- Drawer of an emergency cart, for a tray 480 x 400 x 60 mm that is lifted out. A gloved hand pulls it.
- Datum: middle of the front's top edge; distances go sideways, back and down.
- Slides: mounting faces 281 to either side. Screws of 4 mm sit at 60, 220 and 412 back, 20 down, and reach 8.8 mm into the drawer.
- Lock tab: on the right, on a face 281 out. It has a 4.2 mm screw 99.5 back and a locating peg 115.5 back, both 58 down.
- Room: 614 wide between the corner covers at the front, 505 back, 87 down to the next drawer's rim.
- The front must hide the slides.
- Load: 35 N always, 110 N at times; it must still run.
- Wiped with disinfectant.
- 6,000 a year.

Tub and front are one ABS injection moulding with 3 mm walls and 1 degree of draft, so there is no joint to fit or to clean.

The 82 mm height leaves a 5 mm gap below. Inside it is 72 mm deep, with a flat floor for the tray. Ribs 7 mm high lie underneath, 21 lengthwise and 11 across. Under 110 N the floor should sag about 3.4 mm, an estimate to be tested; held for months, it would creep and rub.

The tub is 546 mm wide. Bosses of 9 mm diameter stand out 8 mm to the slides' faces, three on each side, braced by crossed ribs, with two more for the lock tab. Two side cores form them.

The front is 600 mm wide and covers the slides. Fingers go up a scoop into a pocket 154 mm wide behind the brow. The scoop runs out at the lower edge, so the mould opens without another core.

The model, in CadQuery:

```python
"""Shallow drawer. Tub and front in one piece, with a flat floor; n counts from the top."""

from math import radians, tan
import cadquery as cq

WALL, DRAFT, RIB_DRAFT = 3, 1, 0.5
BOSS_D = 9
PILOT_D = 3.5
LEAN = tan(radians(DRAFT))
MODULE, GAP, MODULES = 87, 5, (1, 1, 1, 2, 2, 3)
FRONT_Y = 265
FRONT_W = 600
HEIGHTS = [n * MODULE - GAP for n in MODULES]
BROW_H, BROW_W, BROW_RISE = 47, 360, 7
SCOOP_W, SCOOP_DEPTH, POCKET_W = 460, 21, 154
BROW_SAG = BROW_RISE * (SCOOP_W / BROW_W) ** 2
TUB_W, TUB_L, TUB_R, TUB_LIP = 546, 472, 10, 6
RIB_T, FLOOR_RIB_HS, FLOOR_RIB_PITCH, SPRUE_D = 2, (7, 7, 7, 12, 12, 12), 24, 4.5
CROSS_RIBS = (11, 11, 11, 0, 0, 11)  # under the middle of a floor, to keep it clear of the drawer or pan below
PAD_X, PAD_DEPTH, PAD_PILOT_D, TAB_PAD_DEPTH, PAD_RIB = TUB_W / 2 + 8, 9.5, 3.2, 10.5, 18  # the bosses on a drawer's sides
DIVIDER_Y, DIVIDER_PITCH, DIVIDER_H, DIVIDER_PLAY = 245, 150, 150, 0.4
GUIDE_T, GUIDE_W, GUIDE_H, GUIDE_GAP = 2.4, 8, 70, WALL + 2 * DIVIDER_PLAY  # the ribs beside a divider's ends
FLOORS = [height - rib - WALL for height, rib in zip(HEIGHTS, FLOOR_RIB_HS)]
DIVIDER_YS = (DIVIDER_Y - DIVIDER_PITCH / 2, DIVIDER_Y + DIVIDER_PITCH / 2)
SLIDE_DROP = 20
SLIDE_PADS = [60 + n * 32 for n in (0, 5, 11)]
STEEL = 2
FRAME_Y = 240
BAR_T = 3
BAR_GAP = 9
TAB_GAP = 2.5
TAB_DROP = 58
TAB_PADS = (58, 74)
BAR_Y = -FRAME_Y + STEEL + BAR_GAP
TAB_Y = BAR_Y + BAR_T + TAB_GAP


def patch(u0, u1, v0, v1):
    """A rectangle between limits."""
    return cq.Sketch().polygon([(u0, v0), (u1, v0), (u1, v1), (u0, v1), (u0, v0)])


def flared(plane, places, width, length, depth, draft):
    """Blocks of this size on the plane, wider with depth."""
    spread = 2 * depth * tan(radians(draft))
    return (
        cq.Workplane(plane)
        .workplane(offset=depth)
        .pushPoints(places)
        .rect(width + spread, length + spread)
        .extrude(-depth, taper=draft)
    )


def leaning(wire, height):
    """Extrudes down, along the lean of the front."""
    return cq.Workplane(obj=cq.Solid.extrudeLinear(wire, [], cq.Vector(0, height * LEAN, -height)))


def scoop(height, inset):
    """The hollow under the brow, and the finger pocket that rises behind the brow."""
    brow_end = inset - BROW_H - BROW_SAG
    hollow = (
        cq.Workplane("XZ")
        .moveTo(-SCOOP_W / 2, brow_end)
        .threePointArc((0, inset - BROW_H), (SCOOP_W / 2, brow_end))
        .lineTo(SCOOP_W / 2, -2 * height)
        .lineTo(-SCOOP_W / 2, -2 * height)
        .close()
        .extrude(2 * SCOOP_DEPTH, both=True)
    )
    y0, y1 = WALL + 1 - 1.5 * inset, 2 * SCOOP_DEPTH
    top = cq.Plane(origin=(0, (y0 + y1) / 2, inset - WALL), xDir=(1, 0, 0), normal=(0, 0, -1))
    pocket = flared(top, [(0, 0)], POCKET_W + 2 * inset, y1 - y0, BROW_H + WALL, DRAFT)

    edge = SCOOP_W / 2 - 1
    bell = (
        cq.Workplane("XY")
        .spline(
            [(-edge, inset - 0.2), (0, inset + SCOOP_DEPTH), (edge, inset - 0.2)],
            tangents=[(1, 0)] * 3,
        )
        .lineTo(edge, -TUB_R)
        .lineTo(-edge, -TUB_R)
        .close()
    )
    return leaning(bell.val(), height + 1).intersect(hollow.union(pocket))


def tub_body(height, inset=0, depth=None):
    """The tub as a solid; the origin is the middle of the front's top edge."""
    plan = patch(inset - TUB_W / 2, TUB_W / 2 - inset, inset, TUB_L - inset)
    plan = plan.vertices(">Y").fillet(TUB_R - inset).reset()
    if inset == WALL:
        plan = plan.vertices("<Y").fillet(WALL).reset()
    body = cq.Workplane("XY").placeSketch(plan).extrude(-(depth or height), taper=DRAFT)
    if inset == WALL:
        body = body.faces("<Z").edges().fillet(2)
    return body.cut(scoop(height, inset))


n = 0

height, floor = HEIGHTS[n], FLOORS[n]
inside_x = TUB_W / 2 - WALL - floor * LEAN
room = tub_body(height, WALL, floor)
pads = [(y, -SLIDE_DROP) for y in SLIDE_PADS]
tab_pads = [(FRONT_Y + TAB_Y + y, -TAB_DROP) for y in TAB_PADS]

# under the floor
rib_h = FLOOR_RIB_HS[n] + 1
rib_plane = cq.Plane(origin=(0, DIVIDER_Y, -height), xDir=(1, 0, 0), normal=(0, 0, 1))
rib_count = TUB_W // FLOOR_RIB_PITCH - 1
rib_xs = [(i - (rib_count - 1) / 2) * FLOOR_RIB_PITCH for i in range(rib_count)]
ribs = flared(rib_plane, [(x, 0) for x in rib_xs], RIB_T, 2 * DIVIDER_Y, rib_h, RIB_DRAFT)
if CROSS_RIBS[n]:
    cross_ys = [(i - (CROSS_RIBS[n] - 1) / 2) * FLOOR_RIB_PITCH for i in range(CROSS_RIBS[n])]
    ribs = ribs.union(flared(rib_plane, [(0, y) for y in cross_ys], TUB_W, RIB_T, rib_h, RIB_DRAFT))
ribs = ribs.union(cq.Workplane(rib_plane).circle(SPRUE_D / 2).extrude(rib_h, taper=-RIB_DRAFT))
ribs = ribs.intersect(tub_body(height, WALL / 2))

drawer = tub_body(height)

# the front's wings hide the slides
wing = leaning(
    cq.Wire.makePolygon(
        [
            cq.Vector(x, y, 0)
            for x, y in (
                (TUB_W / 2 - 1, 0),
                (FRONT_W / 2 - 1, 0),
                (FRONT_W / 2, 1),
                (FRONT_W / 2, WALL),
                (TUB_W / 2 - 6, WALL + 0.6),
                (TUB_W / 2 - 6, 0),
            )
        ],
        close=True,
    ),
    height,
)
drawer = drawer.union(wing).union(wing.mirror("YZ"))

lip = patch(-TUB_W / 2 - TUB_LIP, TUB_W / 2 + TUB_LIP, 2, TUB_L + TUB_LIP)
lip = lip.vertices(">Y").fillet(TUB_R + TUB_LIP).reset()
drawer = drawer.union(cq.Workplane("XY").placeSketch(lip).extrude(-WALL))

for side, spots, pilot, depth in (
    (1, pads, PAD_PILOT_D, PAD_DEPTH),
    (-1, pads, PAD_PILOT_D, PAD_DEPTH),
    (1, tab_pads, PILOT_D, TAB_PAD_DEPTH),
):
    face = cq.Plane(origin=(side * PAD_X, 0, 0), xDir=(0, 1, 0), normal=(-side, 0, 0))
    places = [(y, -side * z) for y, z in spots]
    drawer = drawer.union(
        cq.Workplane(face).pushPoints(places).circle(BOSS_D / 2).extrude(PAD_DEPTH + 1, taper=-DRAFT)
    )
    if spots is pads:  # crossed ribs brace the slides' bosses
        brace = cq.Plane(origin=(side * (TUB_W / 2 + TUB_LIP), 0, 0), xDir=(0, 1, 0), normal=(-side, 0, 0))
        for width, length in ((RIB_T, 2 * PAD_RIB), (2 * PAD_RIB, RIB_T)):
            drawer = drawer.union(flared(brace, places, width, length, TUB_LIP + 1, DRAFT))
    drawer = drawer.cut(cq.Workplane(face).pushPoints(places).circle(pilot / 2).extrude(depth))

drawer = drawer.cut(room).cut(room.mirror("XY", (0, 0, -floor - WALL / 2)))
drawer = drawer.union(ribs)

if floor > DIVIDER_H:  # pairs of ribs on the walls take the dividers
    for y in DIVIDER_YS:
        drawer = drawer.union(
            cq.Workplane("XY", origin=(0, y, -floor))
            .rarray(2 * inside_x + GUIDE_T - GUIDE_W, GUIDE_GAP + GUIDE_T, 2, 2)
            .rect(GUIDE_W + GUIDE_T, GUIDE_T)
            .extrude(GUIDE_H, taper=RIB_DRAFT)
        )

result = drawer
```
